- Sits on a boat model's propeller shaft just ahead of the propeller. It turns the propeller and passes its thrust on to a fixed bearing.
- Datum: the propeller hub's front face, 6 mm in diameter; distances forward.
- The hub face has a notch right across it, 1.9 mm wide and 1.9 mm deep.
- Shaft: 2 mm, with a flat 4 mm long and 0.25 mm deep centred at 3 mm.
- A PTFE washer, 2.2 x 5 x 0.8 mm, runs between this part and the bearing. Its near face is at 6.05 mm.
- Torque 7.7 mN·m at worst; thrust 1.25 N.
- It must come off the shaft for service, and nothing may stick out to catch weed.
- Always under fresh water. Quantity: 10 a year.

A plain brass cylinder, 6 mm in diameter and 6 mm long, fills the space between hub and washer and continues the hub's outline. Brass doesn't rust, and it takes a fine thread cleanly.

Two dogs, 1.5 mm wide and 1.5 mm high, stand in the hub's notch with 0.4 mm of play. At a mean radius of 2 mm each pushes with 7.7 / (2 x 2) = 1.9 N. The propeller is thus driven positively, and a loose nut can't let it slip.

An M1.6 set screw bears on the shaft's flat. The wall is 2 mm thick, so a 2 mm screw ends just below the surface. The front face is turned flat and covers nearly the whole washer; 1.25 N on it is under 0.1 MPa.

Body and 2.05 mm bore are turned and reamed together, which keeps the thrust face square. The dogs are milled afterwards.

CAD program (CadQuery, mm):

```python
"""Drive collar. Takes the thrust on its top face; the two dogs under z = 0 turn the propeller."""

import cadquery as cq

BORE_D = 2.05
END_CHAMFER, EDGE_BREAK = 0.3, 0.2  # lead-in at the bore's mouths; front outer edge
SET_SCREW_D = 1.6
COLLAR_D, COLLAR_L, DOG_W, DOG_H = 6, 6, 1.5, 1.5


def bore(d, low, high, lead_in=END_CHAMFER):
    """A hole along z with a lead-in at each mouth."""
    r, c = d / 2, lead_in
    return (
        cq.Workplane("XZ")
        .polyline([(0, low), (r + c, low), (r, low + c), (r, high - c), (r + c, high), (0, high)])
        .close()
        .revolve(360, (0, 0, 0), (0, 1, 0))
    )


dogs = (
    cq.Workplane("XY")
    .circle(COLLAR_D / 2)
    .extrude(-DOG_H)
    .intersect(cq.Workplane("XY").box(COLLAR_D, DOG_W, 2 * DOG_H))
)
set_screw = (
    cq.Workplane("YZ")
    .center(0, COLLAR_L / 2)
    .circle(SET_SCREW_D / 2)
    .extrude(COLLAR_D)
)

collar = (
    cq.Workplane("XY")
    .circle(COLLAR_D / 2)
    .extrude(COLLAR_L)
    .faces(">Z")
    .edges()
    .chamfer(EDGE_BREAK)
    .union(dogs)
    .cut(bore(BORE_D, -DOG_H, COLLAR_L))
    .cut(set_screw)
)

result = collar
```
